Heat must stay in a chamber that runs about 20 K above the room, under a flat aluminium roof 380 mm long and 184 mm wide. From the roof's left end and front face, the pad must clear a 50 mm wide block centred at y 81 that runs in from the left end to x 63; an optical head with its ferrules at x 225 to 244, y 35 to 127; sensors 7 × 26 mm at (189, 137) and (348, 137); 12.5 mm square cable mounts at (114, 167), (234, 167) and (354, 167); and 5.5 mm screw heads at x 4 and x 376. Pads 5 mm thick stand along both long sides, flush with the roof, and fibres leave the head with their undersides 6.6 mm above it. One goes in each of 800 instruments a year.

Flat foam with several openings is a job for a steel-rule die, which cuts outline and holes in one stroke. The pad is glued to the roof.

The fibres limit the thickness: 5 mm leaves 1.6 mm beneath them. With a conductivity near 0.04 W/(m K), 5 mm passes 8 W/(m² K), about the same as the still air above it, so the pad roughly halves the loss through the roof.

It measures 360 × 194 mm. The ends stop 10 mm short of the roof's ends and leave the screws free, so the roof comes off with its foam on. The long edges reach 5 mm past the roof to cover the tops of the side pads. The block's notch is 53 mm wide, open at the left end, so the pad can go on before the block. Cable mounts get 20 mm round holes, which clear their 17.7 mm diagonals. The sensors' openings are 9 × 28 mm, 1 mm clear all round: at the sensors' own 7 × 26 mm, a pad glued slightly off would put foam under a sensor. The narrowest web, between the last mount's hole and the pad's right end, is 6 mm, wide enough not to tear in handling.

CAD program (FreeCAD, mm):

```python
"""Roof insulation. The roof's left end is at x = 32, its front face at y = 45 and its top at z = 0."""

import FreeCAD as App
import Part
from FreeCAD import Vector

MID_Y = 126  # middle of the block and the optical head
HOOD_Y = (48, 226)
HOOD_Z = 118
HOOD_T = 3
ROOF = HOOD_Z + HOOD_T
FOAM_T, FOAM_X = 5, (42, 402)
STROKE_OUT = 159
READ_X = 271
GUIDE_Y = 182
CARRIAGE_X = 221
SENSOR_XS = (CARRIAGE_X, CARRIAGE_X + STROKE_OUT)
CUP = 50
CUP_L = 42
ROTOR_AT = (50, MID_Y, ROOF + CUP / 2)


def block(xs, ys, zs, r):
    """A box from the first z to the second, with upright corners of radius r."""
    box = Part.makeBox(xs[1] - xs[0], ys[1] - ys[0], zs[1] - zs[0], Vector(xs[0], ys[0], zs[0]))
    upright = [e for e in box.Edges if abs(e.Vertexes[0].Z - e.Vertexes[1].Z) > 0.01]
    return box.makeFillet(r, upright)


def span(size, middle=0):
    return middle - size / 2, middle + size / 2


def pegs(places, d, zs):
    """Round pegs from the first z to the second."""
    return [Part.makeCylinder(d / 2, zs[1] - zs[0], Vector(x, y, zs[0])) for x, y in places]


ROOF_TIES = [(x, 212) for x in (146, 266, 386)]

through = (0, FOAM_T)
foam = block(FOAM_X, (HOOD_Y[0] - HOOD_T - FOAM_T, HOOD_Y[1] + HOOD_T + FOAM_T), through, 2)
foam = foam.cut(block((0, ROTOR_AT[0] + CUP_L + 5), span(CUP + 3, MID_Y), through, 2))
foam = foam.cut(block((READ_X - 20, READ_X + 8), span(96, MID_Y), through, 2))
for x in SENSOR_XS:
    foam = foam.cut(block(span(9, x), span(28, GUIDE_Y), through, 2))  # 1 clear of the sensor all round
foam = foam.cut(pegs(ROOF_TIES, 20, through))

result = foam.removeSplitter()
Part.show(result)
```
